A 6 mm end plate closes each of the two hollow rails of a palletiser, and this piece gives one of its M6 x 16 screws something to bite in. It sits inside the rail, flush with the end, on the floor or under the roof, which are 4 mm sheet. The screw's axis is 10 mm from that surface and 9.5 mm from the rail's open side, where a strip 3 mm thick stands. A belt tensioner slides past, 19 mm from the floor. A plate that coasts into its rubber stop may pull the screw with up to about 2 kN, because the stop sits on the tensioner, whose jack screw passes the push to the end plate 20.5 mm to the side of the screws' line. Two rails with two screws each make 240 a year.

A 4 mm sheet can't be tapped on its edge for M6, so the thread needs a small block welded to it. I saw it from mild steel bar, drill it and tap it right through. S235 welds to the rail without preparation, and 240 short pieces justify nothing more elaborate.

It is 16 mm long. The screw passes 6 mm of end plate and engages 10 mm of thread, well over one diameter, so 2 kN is a light load. The width is 12 mm, which leaves 3 mm of metal on each side of the thread and 0.5 mm to the strip.

The height is settled by the tensioner. At 17 mm the lug leaves it 2 mm of clearance, and there are still 4 mm of metal beyond the thread.

The part in CadQuery (millimetres):

```python
"""Cap lug."""

import cadquery as cq

RAIL_T = 4
CAP_SCREW_Z = (14, 96)
CAP_LUG = (16, 12, 17)

length, width, height = CAP_LUG
screw_hole = cq.Workplane("YZ").center(0, CAP_SCREW_Z[0] - RAIL_T).circle(6 / 2).extrude(length)

result = cq.Workplane("XY").box(length, width, height, centered=(False, True, False)).cut(screw_hole)
```
